In this vacuum pump an upright motor drives an impeller under water, and the column holds the pump's cover true to the motor. Datum: the motor's lower face, on the shaft axis. The motor has a 60 mm spigot, 2.5 mm high, and four M5 threads on a 75 mm circle at 45°. The deck's 3 mm floor lies against the same face; its opening is 66.6 mm round with four 13.6 mm lobes at the bolts, with 96 mm of room below. The cover, of glass-filled PP, has a socket 12 mm deep, 46.4 mm wide at its mouth and 46 at its floor, 186 mm down. An 18 mm shaft turns inside at 2,800 rpm, in a bush in the cover that leaks pump water upward. The tank's water stands 69 mm down. Expect 0.6 N m of torque and an estimated 16 N sideways at the bush. 5,000 a year.

Half a degree of tilt at the motor would move the pump's cover by 186 x tan 0.5° = 1.6 mm. The column's head therefore passes through the deck and seats on the motor's own face, round its spigot with 0.12 mm of play a side. Glass-filled PP is stiff, stands in water and welds to the cover. The part is injection moulded as a tube with a 3 mm wall, widening from 46 mm at the foot to 52 mm at the head. That taper frees the core and puts the larger section where bending is greatest. Four gussets, 38 mm deep, tie the tube to a 92 mm flange. The bolt holes are 7.3 mm wide, for steel sleeves that take the clamping load, since the plastic would creep under it. Cross holes of 8 mm are drilled at two levels: 156 mm down they let the bush's leakage into the tank, and 51 mm down, above the water, they vent.

The model, in CadQuery:

```python
"""Column. The origin is the middle of its foot, 186 mm below the motor's lower face; z points up, toward the motor."""

import math
import cadquery as cq

WALL, DRAFT, SEAT_DRAFT = 3, 1, 0.55
TANK_H = 226
BED_Z = TANK_H + WALL
PEDESTAL_H = 20
MOTOR_Z = BED_Z + PEDESTAL_H
MOTOR_PCD = 75
MOTOR_SPIGOT = 60
SLEEVE_D = 7
COVER_Z = 60
COLUMN_D = 46
COLUMN_FLANGE = 92
COLUMN_T = 4
COLUMN_L = MOTOR_Z - COVER_Z - WALL


def tan(degrees):
    return math.tan(math.radians(degrees))


def polar(radius, degrees):
    return radius * math.cos(math.radians(degrees)), radius * math.sin(math.radians(degrees))


MOTOR_BOLTS = [polar(MOTOR_PCD / 2, 45 + 90 * k) for k in range(4)]


def peg(d, z0, z1, lean=DRAFT):
    """A boss or cored hole that narrows from z0 to z1."""
    height = abs(z1 - z0)
    cone = cq.Solid.makeCone(
        d / 2, d / 2 - height * tan(lean), height, cq.Vector(0, 0, z0), cq.Vector(0, 0, z1 - z0)
    )
    return cq.Workplane(obj=cone)


def rib(length, z0, z1, width):
    """A drafted rib along x, reaching length each way, with its root at z0."""
    root, tip = width / 2, width / 2 - abs(z1 - z0) * tan(0.7)
    return (
        cq.Workplane("YZ")
        .polyline([(-tip, z1), (tip, z1), (root, z0), (-root, z0)])
        .close()
        .extrude(length, both=True)
    )


COLUMN_HOLES = [(0, z) for z in (30, 135)]
FLANGE_Z = COLUMN_L - WALL
drilled = True

top = COLUMN_D + 2 * FLANGE_Z * tan(DRAFT)

gusset = rib(COLUMN_FLANGE / 2 - 2, FLANGE_Z, FLANGE_Z - 50, WALL)
gussets = gusset.union(gusset.rotate((0, 0, 0), (0, 0, 1), 90)).intersect(
    peg(COLUMN_FLANGE - 2, FLANGE_Z, FLANGE_Z - 50, 25)
)

# the head seats on the motor's own face and spigot
head = (
    cq.Workplane("XY", origin=(0, 0, FLANGE_Z))
    .circle(MOTOR_SPIGOT / 2 + WALL)
    .circle(MOTOR_SPIGOT / 2 + 0.12)
    .extrude(WALL)
    .pushPoints(MOTOR_BOLTS)
    .circle(SLEEVE_D / 2 + WALL)
    .extrude(WALL)
)

column = (
    peg(top, FLANGE_Z, 0)
    .union(peg(COLUMN_FLANGE, FLANGE_Z, FLANGE_Z - COLUMN_T))
    .union(gussets)
    .cut(peg(top - 2 * WALL, FLANGE_Z, 0))
    .union(head)
)

for x, y in MOTOR_BOLTS:  # steel sleeves in these take the bolts' load
    column = column.cut(
        peg(SLEEVE_D + 0.3, COLUMN_L, FLANGE_Z - COLUMN_T, SEAT_DRAFT).translate((x, y, 0))
    )

if drilled:  # the lower lets out what passes the bush, the upper vents
    column = column.cut(
        cq.Workplane(cq.Plane(origin=(0, 0, 0), xDir=(-1, 1, 0), normal=(1, 1, 0)))
        .pushPoints(COLUMN_HOLES)
        .circle(4)
        .extrude((COLUMN_D + 12) / 2, both=True)
    )

result = column
```
